The rubber diaphragm in a toilet fill valve needs a rigid centre. This centre also meters the water that refills the pressure chamber above the diaphragm, which is how the valve closes.

All heights are from the valve seat, positive upward. The rubber's centre lies from 0 to +2.5 mm, is 12 mm across and has a 3.8 mm hole. The seat's bore is 8.6 mm and its land 10.2 mm across. A fixed acetal pin 1.0 mm in diameter stands on the axis, parallel from −2.7 to +0.3; above that it widens evenly to 2.0 mm at +6.5. Four stops at +5.2, between 3.2 and 6.2 mm radius, must end the lift at 1.5 mm.

The chamber vents through 1.13 mm²; the feed must be less than half that. Grit under 0.5 mm will arrive. Supply is up to 1.03 MPa at 45 °C. Keep at least 30 mm² open in the seat's bore. Quantity: 300,000 yearly.

The feed is the ring between the fixed pin and a 1.2 mm hole: π × (0.6² − 0.5²) = 0.35 mm², less than a third of the vent. The hole is narrowest for its first 0.8 mm, at the supply end, and widens above. Grit that gets past the mouth therefore cannot wedge further in. That short land stays on the pin's parallel part through the whole 1.5 mm lift.

Acetal moulds accurately enough for such a hole. Against an acetal pin it would wear fast under load, but the rubber carries the insert, so the two touch only lightly. It is injection moulded, with two slides to form the neck.

The 10.4 mm head backs the rubber over the full seat land. At 1.2 mm thick, its top is at +3.7, which gives the lift asked for. The 4.4 mm neck fills the stretched rubber, and a 5.6 mm button holds it from below. The button's nose tapers for assembly and leaves 33 mm² in the bore.

The model, in CadQuery:

```python
"""Diaphragm insert. Buttons into the diaphragm. Its bleed hole is narrowest at the mouth, so grit that enters can't wedge, and the flow washes off the rest.
Here z = 0 lies 6.5 mm above the valve seat."""

import cadquery as cq

SEAT_Z = -6.5
CENTRE_T = 2.5
INSERT_R, INSERT_T, INSERT_NECK_R, INSERT_NOSE = 5.2, 1.2, 2.2, 2
BLEED_R = 0.6
BLEED_LAND = 0.8

top, neck, nose = SEAT_Z + CENTRE_T, INSERT_NECK_R, SEAT_Z - INSERT_NOSE
insert = (
    cq.Workplane("XZ")
    .polyline([
        (BLEED_R + 0.6, top + INSERT_T), (INSERT_R, top + INSERT_T), (INSERT_R, top + 0.1), (neck, top), (neck, SEAT_Z),
        (neck + 0.6, SEAT_Z), (neck + 0.6, SEAT_Z - 0.5), (neck - 0.6, nose),
        (BLEED_R, nose), (BLEED_R, nose + BLEED_LAND), (BLEED_R + 0.3, SEAT_Z),
    ])
    .close()
    .revolve(360, (0, 0, 0), (0, 1, 0))
)

result = insert
```
